The plastic surround of a drone's battery bay is held by two M4 screws a side, and something must carry them from the frame. That is your piece.

Work in the cross-section: y outboard from the machine's midline, z up from midway between two frame plates. The plates' inner faces lie at z = ±26; they are 2.5 mm thick and end at y = 135. Either plate can take an M4 screw at y = 124, through a 4.5 mm hole. A rail's outer face is at y = 113, or 113.35 if its stock comes thick, and must not be touched.

The surround's wall is 2.5 mm thick and leans inward by 1 degree going up. Its inner face is at y = 154.4 at z = -62 and at 152.8 at z = 26. Its screws come in square to the wall at z = 19 and z = -55.

The surround weighs under 1 kg. Outdoors, wet. 800 a year.

One screw lies between the plates and the other 29 mm below the lower plate's inner face, so the piece is an upright web with a leg that passes down outside the plate's edge.

It is laser-cut from 8 mm 6061-T6, thick enough to tap M4 in its edges, so no brackets or nuts are needed. Tapping is done in a jig. The body fills the 52 mm between the plates and takes a screw from each at y = 124. Its back stops at y = 114, 0.65 mm from a thick rail. The plates' 4.5 mm holes let the piece shift 0.25 mm, which leaves 0.4 mm even then; a back at y = 113.4 would clear a thick rail by only 0.05 mm, and could touch it.

The leg starts at y = 137, 2 mm outside the plates, and is about 17 mm wide. Its outer edge is cut to the surround's 1 degree lean, so the wall lies flat on it. Both of the surround's threads run square to that edge, 9 mm deep; an M4 x 10 screw through the wall uses 7.5 mm.

The part in OpenSCAD (millimetres):

```openscad
// Rim post. Stands between the two plates, beside the rail, and takes the two screws of the rim (the surround) on its side.
// Drawn lying down: X is the brief's y, Y is its z, and Z runs through the thickness

$fn = 96;
eps = 0.02;

SIDES = [-1, 1];  // left, right
PITCH = 0.7;  // ISO metric coarse, M4
GAP = 52;
// thickness of this piece and of the rail, and the room left for a rail that comes thicker and for the screws' play in the plates
WEB = 8;
RAIL_ROOM = 1;
RAIL_Y = 109;
RAIL_OUT = RAIL_Y + WEB / 2;
RIM_WALL = 2.5;
RIM_DRAFT = 1;
RIM_LOW = -70;
RIM_PLAN = [[68, 157], [218, 157], [243, 143], [243, 92], [249, 62]];
RIM_SCREW_Z = [19, -55];
POST_LEG = 137;
POST_LOW = -62;
POST_SCREW_Y = 124;
POST_FILLET = 1.5;

function polar(r, degrees) = r * [cos(degrees), sin(degrees)];

function arc(centre, r, from, to, steps = $fn / 4) =
    [for (i = [0 : steps]) centre + polar(r, from + (to - from) * i / steps)];

function rim_side(z) = RIM_PLAN[0][1] - (z - RIM_LOW) * tan(RIM_DRAFT);

RIM_INWARD = 180 + RIM_DRAFT;  // square to the drafted side

// What drill and tap take away together, from z = 0 downward.
module tapped(size, length, pitch = PITCH) {
    d = size - pitch;
    depth = length + 3 * pitch;
    rotate_extrude()
        polygon([
            [0, eps], [size / 2, eps], [size / 2, -length], [d / 2, -length],
            [d / 2, -depth], [0, -depth - 0.3 * d]
        ]);
}

// The place of something that goes in at a point of the outline, its -Z along a direction.
module facing(at, degrees) {
    translate([at[0], at[1], 0])
        rotate([0, -90, degrees])
            children();
}

module post_holes() {
    for (s = SIDES)
        facing([POST_SCREW_Y, s * GAP / 2], -s * 90)
            tapped(4, 9);
    for (z = RIM_SCREW_Z)
        facing([rim_side(z), z] + polar(RIM_WALL, RIM_INWARD), RIM_INWARD)
            tapped(4, 9);
}

module post_flat() {
    back = RAIL_OUT + RAIL_ROOM;
    r = POST_FILLET;
    polygon(concat(
        [[back, -GAP / 2]],
        arc([POST_LEG - r, -GAP / 2 - r], r, 90, 0),
        arc([POST_LEG + r, POST_LOW + r], r, 180, 270),
        [
            [rim_side(POST_LOW) - RIM_WALL, POST_LOW],
            [rim_side(GAP / 2) - RIM_WALL, GAP / 2],
            [back, GAP / 2]
        ]
    ));
}

difference() {
    linear_extrude(height = WEB, center = true)
        post_flat();
    post_holes();
}
```
